- A pool robot is lifted out full of water. This one-way valve lets water out through its floor, and closes while the robot runs.
- The floor is 3 mm thick. Datum: the centre of a 4.2 mm hole in its underside.
- Around the hole are five 8 mm drain holes on an 11 mm radius, 60 degrees apart. In the sixth place is a window 16.2 mm wide, from 11.9 to 16.1 mm out.
- All these openings must be covered.
- In use, suction inside is up to 0.02 bar. When lifted, the water inside pushes down.
- The pool floor is 14 mm below the underside. There are 12 mm free above the floor's top face at the centre.
- Chlorinated water and grit. Fitted by hand, without tools.
- 60,000 a year.

Suction from above and water weight from above act in opposite senses on a disc under the floor: the first pulls it shut, the second pushes it open. So one umbrella of silicone does the work without a hinge or spring.

The far corners of the window lie about 18 mm from the centre, so a 40 mm disc covers them with nearly 2 mm to spare. It is 1.8 mm thick near the stem and thins to 0.8 mm at the edge, which lets the rim bend first. It hangs only 1.8 mm below the floor.

A 4 mm stem passes the hole, and a 5.2 mm bead holds it above the 3 mm floor. Beyond the bead the stem tapers to a 2 mm tail, which the assembler pulls from inside until the bead pops through. The cone jams in the hole's mouth before the bead enters, and the tail must show enough above the floor at that moment. If it ended 6.5 mm above the floor, only 1.6 mm would show, too little for fingers. So it ends 11 mm above the floor: about 6 mm shows to grip, and 1 mm of the free height is left. The part is pressed in a mould parted at the disc's flat sealing face; the bead strips out because the rubber gives.

The part in CadQuery (millimetres):

```python
"""Drain flap. An umbrella under the robot's floor: suction shuts it, the water inside opens it"""

import cadquery as cq

WALL = 3
DRAIN_D = 40


def turned(profile):
    """A profile (r, z) revolved about z."""
    return cq.Workplane("XZ").polyline(profile).close().revolve(360, (0, 0, 0), (0, 1, 0))


flap = turned([(0, -1.8), (6, -1.8), (DRAIN_D / 2, -0.8), (DRAIN_D / 2, 0), (2, 0), (2, WALL), (2.6, WALL + 0.1), (2.6, WALL + 0.8), (1.2, WALL + 4), (1, WALL + 11), (0, WALL + 11)])

result = flap
```
